- Holds a spring-loaded carriage in a toy gun and lets it go when the finger pulls.
- Datum: the centre of its fixed 3 mm steel pin, X forward, Y up.
- It moves between two plates 6 mm apart.
- The carriage pulls forward with 10 N. Its underside runs at Y 6; a notch above that, 13 mm long with its ceiling at Y 11.6, starts about 26 mm ahead of the pin. Friction may reach 0.6.
- The finger pulls back at about Y −28, with 12 N at most.
- A return spring, 5 mm across, stands at X 30 on a seat at Y −16.5. It gives 1.3 N at 15 mm long and 3.3 N when pulled.
- The body has a corner at (19.9, −8.9), from which an edge runs down to (29.5, −28); both may serve as stops.
- Room: 37 mm ahead of the pin, 45 mm below.
- 200 a year, indoors; finest router bit 2 mm.

A single lever does the job with one pivot. I rout it from plywood and face it to 5.5 mm, which leaves 0.5 mm between the plates.

The claw rises to Y 9.5, so it catches the carriage 3.5 mm deep. Less the rounded tips that leaves 2.3 × 5.5 mm, so 10 N gives 0.8 MPa. Its face leans 13 degrees, nearly square to the line from the pin. The load then passes about 1.6 mm above the pin, and its 16 N·mm can't open the claw against the return spring's 1.3 × 30 = 39 N·mm. Pulling 15 degrees lowers the claw clear of the carriage and moves the finger 28 × sin 15° = 7 mm. The finger needs 10 × 0.6 × 27/28 + 3.3 × 30/28, about 9 N.

At rest the front shoulder lies along the body's sloping edge; when pulled, the arm's underside meets the corner above it. A shallow recess under the arm seats the spring. The pin hole is 3.3 mm, free on 3 mm steel.

CAD program (build123d, mm):

```python
"""Trigger.

X is forward and Y up, but the pin's centre lies at (57, -40), not at the origin; Z runs from one face.
The core is the body's middle layer, between the two plates.
"""

import math
from build123d import *

PLY = 6
THIN = PLY - 0.5  # what moves between two plates is faced down from the core's own sheet, and waxed
GUARD_INSIDE = [(86.5, -68, 12), (82, -81, 14), (62, -88, 25), (48, -82.5, 10), (43, -72, 8)]
TRIGGER_X, TRIGGER_Y, TRIGGER_HOLE = 57, -40, 3.3
PULL = 15
SHOULDER_Y = -56  # the trigger's edge above the finger
FINGER = [(65, SHOULDER_Y, 9), (58, -68, 14), (65.5, -80, 1), (63.5, -82, 1), (53, -75, 12), (51.5, -59, 16)]
CLAW_X, CLAW_Y, CLAW_LEAN = 83, -30.5, 13
CLAW_L, CLAW_TIP_R = 3, 0.5
ARM_TOP_Y, ARM_UNDER_Y, ARM_FRONT = -35.5, -43.5, 93
HORN_X = 78.5  # here the pulled arm meets the core's corner, which stops the trigger both ways
SEAT_X, SEAT_CORE_Y, SEAT_TRIGGER_Y = 87, -56.5, -41.5  # the return spring's seats
TRIGGER_SPRING = dict(wire=0.4, outer=5, active_coils=10, free_length=20, fitted_length=SEAT_TRIGGER_Y - SEAT_CORE_Y)  # 1.3 to 3.3 N


def outline(corners):
    """A face from (x, y, radius) corners; a radius of 0 leaves the corner sharp."""
    with BuildSketch() as face:
        turning = sum(a[0] * b[1] - b[0] * a[1] for a, b in zip(corners, corners[1:] + corners[:1]))
        Polygon(*[c[:2] for c in (corners if turning > 0 else corners[::-1])], align=None)
        for x, y, radius in corners:
            if radius:
                fillet(face.vertices().sort_by_distance((x, y, 0))[0], radius)
    return face.sketch


def pulled(x, y):
    """Where a point of the trigger lies when it is pulled."""
    arm = Vector(x - TRIGGER_X, y - TRIGGER_Y).rotate(Axis.Z, -PULL)
    return TRIGGER_X + arm.X, TRIGGER_Y + arm.Y


def on_claw(y):
    """X of the claw's face at a height."""
    return CLAW_X + (CLAW_Y - y) * math.tan(math.radians(CLAW_LEAN))


def on_horn(y):
    """X of the core's edge ahead of the finger, where the trigger rests."""
    (x0, y0), (x1, y1, _) = HORN, GUARD_INSIDE[0]
    return x0 + (x1 - x0) * (y - y0) / (y1 - y0)


TRIGGER_PIN = (TRIGGER_X, TRIGGER_Y)
HORN = pulled(HORN_X, ARM_UNDER_Y)


def trigger_profile():
    seat = TRIGGER_SPRING["outer"] / 2 + 1.3
    return outline([
        *FINGER, (TRIGGER_X - 6, ARM_TOP_Y, 5), (on_claw(ARM_TOP_Y), ARM_TOP_Y, 1.1),
        (CLAW_X, CLAW_Y, CLAW_TIP_R), (CLAW_X + CLAW_L, CLAW_Y, 3), (ARM_FRONT, ARM_TOP_Y, 3), (ARM_FRONT, ARM_UNDER_Y, 1),
        (SEAT_X + seat, ARM_UNDER_Y, 0.5), (SEAT_X + seat, SEAT_TRIGGER_Y, 1.1), (SEAT_X - seat, SEAT_TRIGGER_Y, 1.1), (SEAT_X - seat, ARM_UNDER_Y, 0.5),
        (on_horn(ARM_UNDER_Y), ARM_UNDER_Y, 1.1), (on_horn(SHOULDER_Y), SHOULDER_Y, 1)])


with BuildPart() as trigger:
    extrude(trigger_profile(), amount=THIN)
    with Locations(TRIGGER_PIN):
        Hole(TRIGGER_HOLE / 2)

result = trigger.part
```
